A sonar head hangs from two fore-and-aft rails in a flooded bay; you are designing the rail. It spans two ring-shaped frames whose facing webs are 458 mm apart. Take the forward web as x = 0.

At each end one M8 screw comes through a 9 mm hole in the web, on the rail's centre line. The head's mounting plate lies against the rail's underside, 10 mm below that line, and is held by M6 screws from below at x = 109 and x = 349.

Only the aft frame is fixed to the hull. The forward one carries the vehicle's nose, and is held by the two rails and by two round struts, 20 mm thick and as long as the rails, 118 mm above them. In recovery a line pulls the nose forward with 6 kN, or lifts it with 1.5 kN at 594 mm forward of the rails' middle.

Head, plate and ballast weigh about 31 kg. With a factor of three for handling, each rail carries 460 N. The ballast hangs ahead of the head, so 270 N of that comes at the forward M6 screw and 190 N at the aft one. The rail sits in sea water beside other anodised aluminium parts. Quantity: 24 a year.

The plate's height fixes half the depth at 10 mm, so I take 20 mm square 6061-T6 bar. It needs no machining on its sides, and its flat underside seats the plate.

The bar is sawn to 458 mm and tapped in a jig. An M8 thread, 20 mm deep, goes into each end and has 6 mm of metal round it. Two M6 threads run right through the bar at 109 and 349 mm. They lie symmetrically, so the rail can't be fitted the wrong way round.

With 270 N at the forward M6 screw and 190 N at the aft one, a rail between two fixed frames would bring the forward one 251 N, at 109 mm from the forward screw: 27 N m. At the threaded hole the section modulus is 14 x 20² / 6 = 933 mm³, and the stress 29 MPa. But the forward frame isn't fixed, and hands its load back to the aft one through rails and struts. With its ends held square, each rail brings that frame 259 N; of the 518 N from both, each rail takes back 31.5% by stiffness, 163 N. Its aft end then bends with 17.4 N m from the loads at the M6 screws and 163 x 229 = 37.3 N m from the frame: 55 N m, or 42 MPa beside the M8 hole. A lighter bar would carry that too, but would leave less round the M8 threads.

The nose asks for more. Its lift of 1.5 kN at 594 mm is 891 N m; over the 118 mm between rails and struts, that pulls each rail with 3.8 kN. The forward pull gives less: 3 kN each, even if the rails took all of it. The lift also shears the bay. By stiffness each rail takes 31.5% of that, 472 N, which bends its ends with 472 x 229 = 108 N m. Less the M8 hole, an end has a section modulus of 1,313 mm³ and an area of 350 mm²: 82 + 11 = 93 MPa, where 6061-T6 yields at 240.

The end screws are nearer their limit. If a rail's end bears on the web along a 3 mm strip at its edge, 8.5 mm from the screw's axis, the screw pulls with 108 / 8.5 + 3.8 = 16.5 kN. In A4-70 an M8 screw yields at just that, so the end screws must be A4-80, which yields at 22 kN.

CAD program (FreeCAD, mm):

```python
"""Bay rail."""

import FreeCAD as App
import Part
from FreeCAD import Vector

BANDS = (312, 838, 1027, 2163, 2461, 3372)  # the vehicle's six hull joints, measured from its nose; the bay lies between the first two
NOSE_X, BAY_END_X = BANDS[:2]
BAY_L = BAY_END_X - NOSE_X
BAY_WEB = (22, 34)
HEAD_X = 263
HEAD_PLATE_SCREWS = 240
BAR = 20
BAY_BAR_L = BAY_L - 2 * BAY_WEB[1]
PITCH = {3: 0.5, 4: 0.7, 5: 0.8, 6: 1, 8: 1.25, 10: 1.5, 12: 1.75}


def holes(shape, places, d, depth):
    """Holes at places given as (point on the face, direction into the material)."""
    return shape.cut([Part.makeCylinder(d / 2, depth, point, way) for point, way in places])


def tapped(shape, places, d, depth):
    """Blind threads, drilled three pitches deeper."""
    shape = holes(shape, places, d, depth)
    return holes(shape, places, d - PITCH[d], depth + 3 * PITCH[d])


def bar_ends(length):
    return [(Vector(0, 0, 0), Vector(1, 0, 0)), (Vector(length, 0, 0), Vector(-1, 0, 0))]


BAY_RAIL_HOLES = [
    (Vector(HEAD_X - BAY_WEB[1] + side * HEAD_PLATE_SCREWS / 2, 0, BAR / 2), Vector(0, 0, -1))
    for side in (-1, 1)
]


def make_bay_rail():
    rail = Part.makeBox(BAY_BAR_L, BAR, BAR, Vector(0, -BAR / 2, -BAR / 2))
    rail = tapped(rail, bar_ends(BAY_BAR_L), 8, 20)
    return holes(rail, BAY_RAIL_HOLES, 6, BAR)


result = make_bay_rail()
Part.show(result)
```
